The star is the working tool of a towed lawn aerator: a toothed plate that rolls over the turf and pushes its points in.

- It is fixed to a steel hub tube of 20 mm outside diameter, which turns on the machine's shaft.
- The points must reach 100 mm from the shaft's axis.
- Slits along the path: no more than 70 mm apart.
- It should cut clean slits and lift no soil.
- On a stone, one point can take the full 800 N that the shaft carries.
- In a turn, a caught point can see 200 N sideways at its tip.
- It works in wet, gritty soil with fertiliser.
- Quantity: ten per machine, 100,000 a year.

Ten points on a 200 mm circle give a slit every 63 mm. Nine would give 69.8 mm, with nothing left for slip. The roots between the points lie near 50 mm radius, so each point is about 50 mm long.

Thin sheet cuts a narrow slit but is weak sideways. I use 2.5 mm and press a V rib, up to 4 mm high, along each point. It makes the point about three times as stiff at its base. A side load stresses it most about 20 mm from the tip: 200 × 20 / 12 = 330 MPa. That is too much for S235 and just within S355, which still welds well.

One stroke pierces and blanks it, and a second presses the ribs. The tips are rounded to 1.5 mm and the roots to 3 mm, which spares the die and avoids sharp notches. The 20.3 mm hole slips over the tube for welding, and zinc plating follows.

The model, in CadQuery:

```python
"""Star."""

from math import asin, atan2, cos, hypot, radians, sin
import cadquery as cq

STAR_D, STAR_ROOT_D, STAR_POINTS, STAR_TIP_R, STAR_ROOT_R = 200, 100, 10, 1.5, 3
STAR_T = 2.5
RIB_H, RIB_W, RIB_START_R, RIB_PEAK_R, RIB_END_R = 4, 30, 38, 52, 110  # the V pressed along each point
SLEEVE_D = 20
WELD_GAP = 0.3  # of a plate on the tube that it is welded to


def star_blank(height):
    half = radians(180 / STAR_POINTS)
    root, tip = STAR_ROOT_D / 2, STAR_D / 2 - STAR_TIP_R
    aside, along = root * sin(half), tip - root * cos(half)
    apex = tip + STAR_TIP_R / sin(atan2(aside, along) - asin(STAR_TIP_R / hypot(aside, along)))  # the flanks meet beyond the rounded point
    radii = [root if i % 2 else apex for i in range(2 * STAR_POINTS)]
    corners = [(r * sin(i * half), -r * cos(i * half)) for i, r in enumerate(radii)]
    return (
        cq.Workplane("XY")
        .polyline(corners).close()
        .extrude(height)
        .edges("|Z").filter(lambda e: hypot(e.Center().x, e.Center().y) < root + 1)
        .fillet(STAR_ROOT_R)
        .edges("|Z").filter(lambda e: hypot(e.Center().x, e.Center().y) > STAR_D / 2)
        .fillet(STAR_TIP_R)
        .cut(cq.Workplane("XY").circle((SLEEVE_D + WELD_GAP) / 2).extrude(height))
    )


def star_form():
    """All that lies under the star: a flat at z = 0 with a ridge for each point."""
    peak = (0, -RIB_PEAK_R, RIB_H)
    base = [(0, -RIB_START_R, 0), (RIB_W / 2, -RIB_PEAK_R, 0), (0, -RIB_END_R, 0), (-RIB_W / 2, -RIB_PEAK_R, 0)]
    outlines = [base] + [[base[i - 1], base[i], peak] for i in range(4)]
    faces = [cq.Face.makeFromWires(cq.Wire.makePolygon([cq.Vector(*p) for p in points], close=True)) for points in outlines]
    ridge = cq.Workplane(obj=cq.Solid.makeSolid(cq.Shell.makeShell(faces)))

    form = cq.Workplane("XY").circle(RIB_END_R + 10).extrude(-30)
    for i in range(STAR_POINTS):
        form = form.union(ridge.rotate((0, 0, 0), (0, 0, 1), i * 360 / STAR_POINTS))
    return form


form = star_form()
star = (
    star_blank(STAR_T + RIB_H + 1)
    .intersect(form.translate((0, 0, STAR_T)))
    .cut(form)
)

result = star
```
